Heavy cables, fuses and copper links have to be screwed to the circuit boards of a 10 kW power supply, and this part is the connection between screw and board. It carries up to 54 A, the mains input at 207 V. On top it takes a cable lug, fuse tag or link under an M5 screw with a 10 mm washer, whose thread reaches 8 below that washer; underneath it joins a board 2 thick, with an insulating sheet 4 below the board. The closest two stand 14 apart, the joint must withstand the tightening of the screw, and 24 per machine make 96,000 a year.

I choose a stock terminal here, a tinned brass block rated 85 A, because M5 solder terminals are a standard item. Brass holds a thread well, and the tin takes solder.

The block is a 10 mm cube. Its top matches the 10 mm washer, and neighbours 14 apart still have 4 between them. The M5 thread runs right through; since the screw reaches at most 8 down, it cannot touch the board.

Six round pins of 1.6 stand in two rows, 8 apart. Together they have 6 x 2.0 = 12 mm², so 54 A makes 4.5 A/mm² over a very short length. Set near the edges of the block, they also resist the twist when the screw is tightened, which a single central pin would leave to the solder. They are 3.5 long: through the 2 mm board and 1.5 out for the solder, which leaves 2.5 to the insulating sheet.

The part in FreeCAD (millimetres):

```python
"""Solder terminal."""

import FreeCAD as App
import Part
from FreeCAD import Vector


def grid(xs, ys):
    return tuple((x, y) for x in xs for y in ys)


POWER_T = 2
LEAD_OUT = 1.5
POST = 10  # cube of a solder terminal


def leads(t, d, spots):
    """The pins of a part that is soldered into a board."""
    length = t + LEAD_OUT
    return [Part.makeCylinder(d / 2, length, Vector(x, y, -length)) for x, y in spots]


post = Part.makeBox(POST, POST, POST, Vector(-POST / 2, -POST / 2, 0))
post = post.cut(Part.makeCylinder(5 / 2, POST + 2, Vector(0, 0, -1)))
post = post.multiFuse(leads(POWER_T, 1.6, grid((-4, 4), (-4, 0, 4)))).removeSplitter()

result = post
Part.show(result)
```
